Between a walking robot's left foot and thigh, this part holds two crossed servos, each 40.5 by 20 mm, and passes the leg's whole load, some 18 N and stalls of 1.08 N m; 20 are made a year. From the ankle axis (x outboard, y up, z forward) the ankle servo spans x −10 to 30.5 and y ±10, with its bottom at z −19.5 and screws at x −7.25 and 27.75, y ±7.25, while the knee servo spans y 11 to 31 and z −16.5 to 24, with its bottom at x 31.5 and screws at y 13.75 and 28.25, z −13.75 and 21.25. Each also needs an M3 idler stud on its axis, the knee's being at y 21, z 14 and each ending 4 mm from its case's bottom, and fork arms sweep past at z −25.1 and x 37.1.

The two case bottoms stand at right angles, one behind and one outboard, so one sheet with one bend reaches both. I use 2 mm 5052, laser-cut and folded; both servos are held by their own case screws through it. Three screw holes lie too near the bend to be cut before folding, which would pull them oval: the ankle servo's two at x 27.75, whose edges are 0.55 mm from the start of the bend, and the knee servo's at y 13.75, z −13.75, 2.55 mm from it. These are drilled after folding.

That single bend carries the leg, so its length matters. If the back were only as high as the ankle servo, the bend would end at y 10, below the knee servo's lower screws at 13.75. The back therefore rises in a 45 degree gusset to y 21, which makes the bend 31 mm long. The worst twist there is the knee's stall plus the 18 N at the knee's axis, 34.5 mm ahead of the back's mid-plane: 1,080 + 18 × 34.5 = 1,700 N mm. It gives 1,700 / (0.32 × 31 × 2²) = 43 MPa of shear, against 68 MPa for a 20 mm bend; 5052-H32 yields in shear at about 110 MPa.

The bend ends in a relief of 2 mm radius, and the gusset's corners have 5 mm radii. Stress gathers at the relief under combined loads, so this is the place to test. The cheek's lower front corner is cut away where no screw needs it.

The model, in CadQuery:

```python
"""Left ankle cradle."""

import cadquery as cq

THICK = 2.0
CORNER_R = 1.5
M2_CLEAR = 2.4
CLINCH_HOLE = 4.2
SERVO_W, SERVO_NEAR, SERVO_FAR, SERVO_OVER_HORN = 20, 10, 30.5, 44.5
HORN_FACE = 25
CASE_BOTTOM = HORN_FACE - SERVO_OVER_HORN
CASE_SCREWS = [(x, y) for x in (-7.25, 27.75) for y in (-7.25, 7.25)]
CRADLE_END = SERVO_FAR + 1 + THICK
CRADLE_BACK = CASE_BOTTOM - THICK
KNEE_RISE, KNEE_AHEAD = 21, 14  # the knee axis from the ankle roll axis
GUSSET_FOOT, GUSSET_TOP, GUSSET_R = 11, 22, 5  # the ankle cradle's back rises to the knee's axis, so that its bend reaches past the knee servo's lower screws
RELIEF_R = 2  # where that bend ends in the cheek


def level(z):
    return cq.Workplane("XY", origin=(0, 0, z))


def web_plane(x):
    """The plane square to x at that distance; its own x runs backward along the ankle axis."""
    return cq.Workplane(cq.Plane((x, 0, 0), (0, 0, -1), (1, 0, 0)))


# Holds the ankle roll servo and, crosswise on top of it, the knee servo, by their case screws
half = SERVO_W / 2
front, rear = -KNEE_AHEAD - SERVO_NEAR, SERVO_FAR - KNEE_AHEAD
knee_screws = [(x - KNEE_AHEAD, y + KNEE_RISE) for x, y in CASE_SCREWS]
slope = (GUSSET_FOOT, half), (GUSSET_TOP, KNEE_RISE)

inner_bend = (CRADLE_END - THICK, (KNEE_RISE - half) / 2, CASE_BOTTOM)
piece = (
    cq.Workplane("XZ", origin=(0, -half, 0))
    .polyline([
        (-SERVO_NEAR, CRADLE_BACK),
        (CRADLE_END, CRADLE_BACK),
        (CRADLE_END, -half),
        (CRADLE_END - THICK, -half),
        (CRADLE_END - THICK, CASE_BOTTOM),
        (-SERVO_NEAR, CASE_BOTTOM),
    ])
    .close()
    .extrude(-(half + KNEE_RISE))
    .edges("|Y and >X and <Z").fillet(2 * THICK)
    .edges(cq.selectors.NearestToPointSelector(inner_bend)).fillet(THICK)
)

gusset = (
    level(CRADLE_BACK)
    .polyline([(-SERVO_NEAR, half), *slope, (-SERVO_NEAR, KNEE_RISE)])
    .close()
    .extrude(THICK)
)
foot, top = [
    cq.selectors.NearestToPointSelector((*corner, CRADLE_BACK + THICK / 2)) for corner in slope
]
piece = (
    piece.cut(gusset)
    .edges(foot + top).fillet(GUSSET_R)
    .edges("|Z and <X").fillet(CORNER_R)
)

cheek = (
    web_plane(CRADLE_END)
    .polyline([
        (rear, -half),
        (rear, KNEE_RISE + half),
        (front, KNEE_RISE + half),
        (front, KNEE_RISE - half),
        (0, -half),
    ])
    .close()
    .extrude(-THICK)
    .cut(web_plane(CRADLE_END).center(rear, KNEE_RISE + RELIEF_R).circle(RELIEF_R).extrude(-THICK))
    .edges("|X")
    .filter(lambda e: e.Center().y > KNEE_RISE + RELIEF_R or e.Center().z > -1)
    .fillet(CORNER_R)
)

result = (
    piece.union(cheek)
    .cut(level(CRADLE_BACK).pushPoints(CASE_SCREWS).circle(M2_CLEAR / 2).extrude(THICK))
    .cut(level(CRADLE_BACK).circle(CLINCH_HOLE / 2).extrude(THICK))
    .cut(web_plane(CRADLE_END).pushPoints(knee_screws).circle(M2_CLEAR / 2).extrude(-THICK))
    .cut(web_plane(CRADLE_END).center(-KNEE_AHEAD, KNEE_RISE).circle(CLINCH_HOLE / 2).extrude(-THICK))
)
```
